- Lets a 0.2 ml microtube run in a rotor hole made for 1.5 ml tubes. Eight go with each centrifuge: 80,000 a year.
- Rotor hole: 11.1 mm, with a 0.5 mm lead-in that opens it to about 12.1 mm. Its mouth lies 21.6 mm from the rotor's axis, and the hole leans outward 40° from vertical going down.
- Neighbouring holes are 16.5 mm apart between centres. Below the mouth, 38 mm is free.
- Tube: its body is a 17° cone, 6.1 mm across where it enters the adapter.
- Speed: up to 10,000 rpm. The adapter must not slip through the hole.
- It drops in and lifts out by hand, without tools.
- Washed in detergent or 70% ethanol, sometimes autoclaved at 121 °C.

Polypropylene stands the detergent, the ethanol and 121 °C, and at 80,000 a year a multi-cavity mould pays.

The sleeve is 10.9 mm across under its collar, 0.2 mm less than the hole, and narrows to 10.5 mm at the foot so that it enters easily. It hangs by a 13.6 mm collar, which reaches about 0.7 mm past the lead-in all round.

At full speed its own 1.5 g pulls with 0.0015 × 1,047² × 0.025 = 41 N, of which 41 × sin 40° = 26 N runs along the hole. If only a tenth of the collar's root carried that, the shear would be 26 / (0.1 × π × 10.9 × 3.5) = 2 MPa. The small tube adds less than the sleeve does.

A 17° cone, 12 mm deep with its lead-in, supports the tube's side. Below it the foot is hollow, because a solid one would be over 10 mm thick and sink. Two short core pins, one from each end, meet at a 2.5 mm waist. That opening also lets wash water drain.

The part in CadQuery (millimetres):

```python
"""Small adapter."""

import math
import cadquery as cq

ADAPTER_D, ADAPTER_L, COLLAR_D, COLLAR_H = 10.9, 25, 13.6, 3.5
MOUTH_02 = 6.1
CONE_02 = 17
DEPTH_02 = 12


def tan(degrees):
    return math.tan(math.radians(degrees))


def adapter(bore):
    """A sleeve that hangs in the tube rotor by its collar; bore is its inside, from the top down."""
    neck = ADAPTER_L - COLLAR_H
    return (
        cq.Workplane("XZ")
        .polyline([
            *bore,
            (ADAPTER_D / 2 - 0.2, 0),
            (ADAPTER_D / 2, neck),
            (COLLAR_D / 2, neck),
            (COLLAR_D / 2 - 0.05, ADAPTER_L - 1.3),
            (COLLAR_D / 2 - 1.2, ADAPTER_L),
        ])
        .close()
        .revolve(360, (0, 0, 0), (0, 1, 0))
    )


def make_small_adapter():
    r, tip = MOUTH_02 / 2, ADAPTER_L - DEPTH_02  # cone and hollow foot
    waist = r - DEPTH_02 * tan(CONE_02 / 2)
    return adapter([(r + 0.45, ADAPTER_L), (r - 0.07, ADAPTER_L - 0.5), (waist, tip), (3.8, tip - 1), (4, 0)])


result = make_small_adapter()
```
